Behind a glider's pump, two bars join a front plate to a rear plate 218 mm away, one above and one below the pump's axis. Each plate has a hole for an M6 screw 33.5 mm above and below that axis, and the screws reach up to 12.5 mm into the bars. A 52 mm gearbox lies on the axis between them, and a battery with an 84 mm bore slides over the outside. The hull's tie rod pulls the rear plate aft with 940 N, 31 mm to one side of the axis. The place is dry, and the yearly need is 120.

The tie rod's pull is off centre, so it bends the bars sideways as well as stretching them. Each takes 470 N and half of 940 x 31 mm, about 14.6 N m.

A flat bar of 18 x 12 mm, laid with its width sideways, has a section modulus of 12 x 18² / 6 = 650 mm³. Bending is then 22 MPa, and the pull adds 2, which is little for 6061. The same section fits the ring of room: its inner face stands 1.5 mm off the gearbox, and its outer corners reach a radius of 40.5 mm inside the battery's 42.

Flat bar needs only to be sawn, milled square at both ends to 218 mm, and tapped M6 in each, 15 mm deep. A saw cut alone won't do: 0.1 mm out of square across the 18 mm leans the bar 1.2 mm at its far end. The wide ends sit flat on the plates and resist the bending with one screw each.

The model, in CadQuery:

```python
"""Frame rail. Drawn from the middle of its front end, with z aft and x sideways; the pump's axis lies 33.5 mm above or below."""

import math
import cadquery as cq

PITCH = {6: 1}
DRILL_POINT = 118

RAIL_SECTION = (18, 12)
RAIL_LENGTH = 218

d, depth = 6, 15
pitch = PITCH[d]
drill_d = d - pitch
drill_depth = depth + 2 * pitch

r, core = d / 2, drill_d / 2
point = core / math.tan(math.radians(DRILL_POINT / 2))

hole = (
    cq.Workplane("XZ")
    .polyline([(0, 0), (r, 0), (r, depth), (core, depth), (core, drill_depth), (0, drill_depth + point)])
    .close()
    .revolve(360, (0, 0, 0), (0, 1, 0))
)

bar = (
    cq.Workplane("XY")
    .rect(*RAIL_SECTION)
    .extrude(RAIL_LENGTH)
    .cut(hole)
    .cut(hole.mirror("XY").translate((0, 0, RAIL_LENGTH)))
)

result = bar
```
